- Purpose: the rear half of an air cylinder's piston. It shuts in two ring magnets and carries the ring that guides the piston.
- Datum: its front face, which is clamped on the front half's 49.7 mm hub with 11.7 kN. The magnets, 61.5 mm outside, lie just ahead of this face.
- Cylinder bore 63 mm; only the guide ring may touch it. That ring is split, 63 × 59 × 4 mm.
- Rod journal 13.96 mm.
- A sleeve clamps at 4.2 mm behind the datum. On the same floor lies a buffer, 48 mm across and 4 mm thick, which must stand 1.5 mm proud of the rear face.
- Loads: 3,740 N of air at 12 bar; a buffer blow of about 10 kN.
- Greased, in filtered air; 200 a year.

The buffer's floor is at 4.2 mm and 2.5 mm of the buffer is sunk, so the part is 6.7 mm long. The recess is 49 mm wide for the 48 mm buffer.

The guide ring's groove runs from 1.2 to 5.4 mm with a 59 mm root, which gives the ring 0.2 mm of side play. It overlaps the recess along the axis, but 5 mm of metal remains between them. The outside is 62.4 mm, 0.3 mm clear of the bore, and it covers the magnets fully.

The part is aluminium so that it adds little moving mass and leaves the magnets' field alone. Groove, bore and recess are turned in one chucking, because the guide ring centres both piston and rod in the cylinder. The clamping face is then cut in soft jaws. Lead-ins at both ends of the 14 mm bore ease it over the journal.

The part in CadQuery (millimetres):

```python
"""Magnet holder."""

import cadquery as cq

BORE, STROKE = 63, 80
LEAD_IN, SMALL_EDGE = 0.5, 0.3
BARREL_L = 112
SPIGOT_L = 5
PISTON_D, RECESS_D, RECESS_DEPTH = 62.4, 49, 2.5  # the recess in the rear face takes a buffer
MAGNET_AT = 8
MAGNET_T = 2
MAGNET_PLAY = 0.3
WEAR_RING_BORE = 59
WEAR_RING_AT, WEAR_GROOVE_W = 1.2, 4.2
JOURNAL_D = 14
BUFFER_T = 4
BUFFER_OUT = BUFFER_T - RECESS_DEPTH
PISTON_L = BARREL_L - STROKE - 2 * (SPIGOT_L + BUFFER_OUT)
HOLDER_AT = MAGNET_AT + 2 * MAGNET_T + MAGNET_PLAY
HOLDER_L = PISTON_L - HOLDER_AT


def groove(root, outside, at, width):
    """The ring that a groove takes out, from z = at up."""
    return cq.Workplane("XY", origin=(0, 0, at)).circle(outside / 2).circle(root / 2).extrude(width)


def buffer_recess(body):
    """The recess for a buffer, and the bore for the rod with a lead-in at each end."""
    return (
        body.faces(">Z").workplane().cboreHole(JOURNAL_D, RECESS_D, RECESS_DEPTH)
        .faces(">Z").edges(cq.selectors.RadiusNthSelector(0)).chamfer(SMALL_EDGE)
        .edges("%CIRCLE").edges(cq.selectors.RadiusNthSelector(0)).chamfer(LEAD_IN)
    )


holder = cq.Workplane("XY").circle(PISTON_D / 2).extrude(HOLDER_L).faces(">Z").edges().chamfer(LEAD_IN)
holder = buffer_recess(holder)
holder = holder.cut(groove(WEAR_RING_BORE, BORE, WEAR_RING_AT, WEAR_GROOVE_W))

result = holder
```
